- It joins a grab's shell to its hinge; two per shell, 240 a year.
- Datum: hinge axis, y outward, z up, with the shell open.
- The 50 mm hinge pin runs in two pressed bushes, 60 mm outside and 22 mm long, with room for grease between them.
- The hinge sits between two frame plates 72 mm apart.
- The cheek lies between two shell plates, which also hold a link eye at (165, 233). That eye is 48 mm wide, needs 6 mm on each side, and has a 50 mm radius that must turn freely.
- Both shell plates narrow from that eye to a foot at y = 88 to 108, z = 40, with a corner at (42, 135).
- Hinge load up to 110 kN; swing 88 degrees.
- Wet soil.

The link eye fixes the thickness: 48 + 2 × 6 = 60 mm, so the cheek is also the spacer between the two shell plates. It leaves 6 mm on each side in the frame, enough for bush flanges and shims, and 16 mm between the bushes for grease.

Round the hinge the radius is 50 mm. Beside the 60 mm bore that leaves 2 × 20 × 60 = 2,400 mm², or 46 MPa at 110 kN.

From there the outline widens to a broad tail that reaches y = 210, to give long weld seams on both plates. Its upper side stops about 12 mm short of the link's eye.

The cheek is cut from S355 plate and drilled. The bush seat is bored after welding, in line with the other cheek's, because the heavy seams move both.

CAD program (FreeCAD, mm):

```python
"""Hinge cheek. The brief's y and z are x and y here, and the hinge axis stands at (80, 97), not at the origin; the thickness runs along z."""

from math import asin, atan2, cos, degrees, hypot, radians, sin
import FreeCAD as App
import Part
from FreeCAD import Vector


def polar(centre, radius, angle):
    return Vector(centre[0] + radius * cos(radians(angle)), centre[1] + radius * sin(radians(angle)), 0)


def bearing_of(a, b):
    return degrees(atan2(b[1] - a[1], b[0] - a[0]))


def gap_between(a, b):
    return hypot(b[0] - a[0], b[1] - a[1])


LEAD = 1  # lead-in of bores
BUSH_D = 60
HINGE = (80, 97)
CHEEK_T = 60
CHEEK_R = 50
CHEEK_CORNERS = (168, 120), (250, 130), (290, 255), (252, 268), (132, 226)


def bore_inside(d, z0, z1, edge=LEAD):
    return [(d + 2 * edge, z0), (d, z0 + edge), (d, z1 - edge), (d + 2 * edge, z1)]


def contour(*nodes):
    """A closed outline, anticlockwise, over corners (x, y) and round circles (x, y, r); r below 0 is a hollow."""
    nodes = [(*n, 0)[:3] for n in nodes]
    pairs = list(zip(nodes, nodes[1:] + nodes[:1]))
    ways = [bearing_of(a, b) - degrees(asin((b[2] - a[2]) / gap_between(a, b))) for a, b in pairs]
    edges = []
    for (a, b), before, way in zip(pairs, ways[-1:] + ways, ways):
        if a[2]:
            turn = (way - before) % 360 if a[2] > 0 else -((before - way) % 360)
            points = [polar(a, a[2], before + part * turn - 90) for part in (0, 0.5, 1)]
            edges.append(Part.Arc(*points).toShape())
        edges.append(Part.LineSegment(polar(a, a[2], way - 90), polar(b, b[2], way - 90)).toShape())
    return Part.Face(Part.Wire(edges))


def half_section(outside):
    """Half the section of a turned piece, ready to revolve about z."""
    inside = [(0, outside[0][1]), (0, outside[-1][1])]
    points = [Vector(d / 2, 0, z) for d, z in outside + inside[::-1]]
    return Part.Face(Part.makePolygon(points + points[:1]))


def bore_tool(d, depth):
    """What a bore takes out of a plate, with a lead-in at both faces."""
    return half_section(bore_inside(d, 0, depth)).revolve(Vector(0, 0, 0), Vector(0, 0, 1), 360)


part = contour((*HINGE, CHEEK_R), *CHEEK_CORNERS).extrude(Vector(0, 0, CHEEK_T))
part = part.cut(bore_tool(BUSH_D, CHEEK_T).translated(Vector(*HINGE, 0)))

result = part
Part.show(result)
```
